A sweeper's roller hangs in a cradle that an actuator lifts. At work the cradle must float freely; only when lifted may it hang on the actuator. The part between them is wanted.

- Datum: the middle of the top face of the cradle's 25 mm square bar; x to the rear, z up.
- Two 5.5 mm holes go down through the bar at x = ±7 mm, for M5 screws from below.
- The actuator's 8 mm pin lifts at x = 12, z = 48 mm. From there it must be free to run 30 mm down, on a line that leans 7.6° rearward as it falls.
- The pin sits in a fork with a gap of 8.4 mm.
- The pull is 260 N at the start of the lift and 480 N at its top, where it leans 13° rearward from the bar's upright.
- Road dust and water; 300 a year.

One slot gives both functions: the pin runs down it while the roller floats, and pulls at its upper end to lift. So the part is a flat lug, laser-cut from 8 mm S235 and zinc-plated. Eight millimetres fits the 8.4 mm fork and leaves room for two M5 threads in the foot, 11 mm deep.

The slot is 8.3 mm wide and leans with the pin's path. Above it 8 mm of steel remain; 480 N shears two sections of 8 × 8 mm, at under 4 N/mm².

The body reaches to the rear, where the slot lies. That also suits the load: at the top of the lift, the pull passes within 1 mm of the foot's middle, so the screws share it almost evenly.

The model, in OpenSCAD:

```openscad
/*
Cradle lug.

Stands on the cradle's bar. Drawn flat: x to the rear, y up from the bar's top face, and its thickness along z, with the datum at z = 4. The actuator's lever is 115 with the roller down and 62 with it lifted, where the cradle's 30 N m ask 480 N
*/

$fn = 96;
eps = 0.01;

LUG_T = 8;
LUG_W = 25;
LUG_BOLTS = [-7, 7];
// the roller's eye stands behind its bar, and its actuator leans forward
ROLLER_FLOAT = 30;
CRADLE_EYE = [12, 48];
RAM_LEAN = 7.6;
PITCH = 0.8;    // M5

function unit(v) = v / norm(v);
function xy(p) = [p[0], p[1]];

// The points of a convex corner at p, rounded to radius r.
function rounded(before, p, after, r, steps = 24) =
    let (
        a = unit(before - p),
        b = unit(after - p),
        half = acos(a * b) / 2,
        centre = p + unit(a + b) * r / sin(half),
        start = p + a * r / tan(half) - centre,
        from = atan2(start[1], start[0]),
        sweep = 180 - 2 * half
    )
    [for (i = [0:steps])
        let (angle = from + sweep * i / steps)
        centre + r * [cos(angle), sin(angle)]];

// A flat face through points [u, v] or [u, v, corner radius], listed anticlockwise.
module outline(points) {
    n = len(points);
    polygon([
        for (i = [0:n - 1])
            let (p = points[i])
            each len(p) > 2
                ? rounded(xy(points[(i + n - 1) % n]), xy(p), xy(points[(i + 1) % n]), p[2])
                : [p]
    ]);
}

// A blind thread, with the tap drill's run-on and point.
module tapped(size, depth) {
    core = size - PITCH;
    end = depth + 3 * PITCH;
    rotate_extrude()
        polygon([
            [0, -eps], [size / 2, -eps], [size / 2, depth],
            [core / 2, depth], [core / 2, end], [0, end + 0.3 * core]
        ]);
}

// What is lifted hangs by the top of the slot.
module slotted_lug(edge, eye, travel, lean = 0) {
    difference() {
        linear_extrude(LUG_T)
            difference() {
                outline(concat([[-LUG_W / 2, 0], [LUG_W / 2, 0]], edge));
                hull()
                    for (down = [travel, 0.15])
                        translate(eye + down * [sin(lean), -cos(lean)])
                            circle(4.15);
            }
        for (v = LUG_BOLTS)
            translate([v, 0, LUG_T / 2])
                rotate([-90, 0, 0])
                    tapped(5, 11);
    }
}

module cradle_lug() {
    u = CRADLE_EYE[0];
    v = CRADLE_EYE[1];
    half = LUG_W / 2;
    slotted_lug(
        [[u + 16, 10, 6], [u + half, v + 12, 10], [u - half, v + 12, 10], [-half, 20, 20]],
        CRADLE_EYE, ROLLER_FLOAT, RAM_LEAN
    );
}

cradle_lug();
```
